Between the front edge of a stone router's table and its deck lies an open stretch with four loading wheels. A cover must close it and lead slurry into the tray below.

Datum: table's front edge y = 0, its middle x = 0, top of the cross members z = 0.

- Cross members support it at y = 100 to 200 mm and from y = 270 mm on.
- Threads M10 at y = 150 mm, x = 0, ±360 and ±720 mm. They take the cover's screws or, in their place, M10 clamp studs.
- Deck boards start at y = 335 mm; the table is 1480 mm wide. The boards are of PVC, 30 mm thick and screwed down only at y = 1760 mm, so they grow toward the cover when warm.
- Wheels with their brackets stand up through it at x = ±168 and ±504 mm. Each set takes 45 mm across and y = 40 to 130 mm.
- The tray's front wall stands at y = -35 mm, its top at z = 0.
- Packers under a slab may stand on it above the first cross member.
- 200 a year.

The cover only has to shed water and pass a packer's load straight down into the cross member, so 2 mm DC01 sheet is enough. It is laser-cut, bent once and powder coated.

The top runs to y = 331 mm and leaves a 4 mm gap to the deck. In front it reaches over the table's edge and turns down to z = -30 mm. That lip stiffens the overhanging edge, and water drips from it inside the tray, well behind the tray's wall.

The gap gives the deck boards room to grow. PVC grows by about 0.08 mm per metre and degree, the steel under it by 0.012 mm, so over the 1425 mm from their screws the boards gain 0.1 mm a degree. Some 10 degrees of warming would shut a gap of 1 mm, and after that the boards would push on the sheet and could buckle it. A gap of 4 mm is good for 40 degrees, and the rear edge still rests on the second cross member, which closes the gap from below.

Each wheel set gets an opening of 49 x 94 mm, which is 2 mm of play all round. The openings' corners have a 2 mm radius.

Five 11 mm holes match the M10 threads. All of them lie over the cross member, so tightening a screw or a clamp stud can't dish the sheet.

The part in build123d (millimetres):

```python
"""Apron. The wheels stand up through it."""

from build123d import *

HIGH = (Align.CENTER, Align.CENTER, Align.MAX)
CUT = Mode.SUBTRACT
CLEAR = {3: 3.4, 4: 4.5, 5: 5.5, 6: 6.6, 8: 9, 10: 11, 12: 13.5}
WHEEL_D = 50
WHEEL_PITCH = 336
WHEEL_Y = 265
AXLE_L = 45
LUG_HOOK = 30
TABLE_W, TABLE_Y = 1480, 200
BEARER_W = 100
DECK_Y = 535
DECK_GAP = 4  # the PVC deck boards grow toward the apron by 0.1 a degree
SLOT_PITCH = 360
APRON_T = 2
APRON_LIP = 30
FRONT_BEARER, APRON_SCREW = 350, 10
SLOT_X = [k * SLOT_PITCH for k in range(-2, 3)]
WHEEL_X = [(k - 1.5) * WHEEL_PITCH for k in range(4)]


def drilled(places, d, depth):
    with Locations(*places):
        Cylinder(d / 2, depth, align=HIGH, mode=CUT)


def outline(points, plane=Plane.XY):
    """A sketch through corners (x, y) or (x, y, radius)."""
    with BuildSketch() as sketch:
        Polygon(*[p[:2] for p in points], align=None)
        for x, y, radius in (p for p in points if len(p) == 3):
            fillet(sketch.vertices().sort_by_distance((x, y, 0))[0], radius)
    face = sketch.sketch.face()
    return plane * (face if face.normal_at().Z > 0 else -face)


def bent(points, t, r, plane=Plane.XY):
    """The section of a sheet that lies to the left of a line of corners, bent to the inner radius r."""
    corners = [Vector(*p) for p in points]
    runs = [(b - a).normalized() for a, b in zip(corners, corners[1:])]
    near, far = [], []
    for corner, before, after in zip(corners, [runs[0], *runs], [*runs, runs[-1]]):
        normal = Vector(-before.Y - after.Y, before.X + after.X) * (t / (1 + before.dot(after)))
        turn = before.cross(after).Z
        radii = [(), ()] if abs(turn) < 1e-9 else [(r + t,), (r,)] if turn > 0 else [(r,), (r + t,)]
        near.append((corner.X, corner.Y, *radii[0]))
        far.append((corner.X + normal.X, corner.Y + normal.Y, *radii[1]))
    return outline(near + far[::-1], plane)


ACROSS_X = Plane.YZ  # sketch y, z; thickness toward +x
APRON_SCREWS = [Pos(x, FRONT_BEARER - TABLE_Y, APRON_T) for x in SLOT_X]

front, rear = WHEEL_Y - WHEEL_D / 2, FRONT_BEARER - BEARER_W / 2 + LUG_HOOK
with BuildPart() as apron:
    extrude(bent([(DECK_Y - TABLE_Y - DECK_GAP, APRON_T), (-APRON_T - 1, APRON_T), (-APRON_T - 1, -APRON_LIP)], APRON_T, APRON_T, ACROSS_X), TABLE_W / 2, both=True)
    with BuildSketch():
        with Locations(*[(x, (front + rear) / 2 - TABLE_Y) for x in WHEEL_X]):
            RectangleRounded(AXLE_L + 4, rear - front + 4, 2)
    extrude(amount=APRON_T, mode=CUT)
    drilled(APRON_SCREWS, CLEAR[APRON_SCREW], APRON_T)

result = apron.part
```
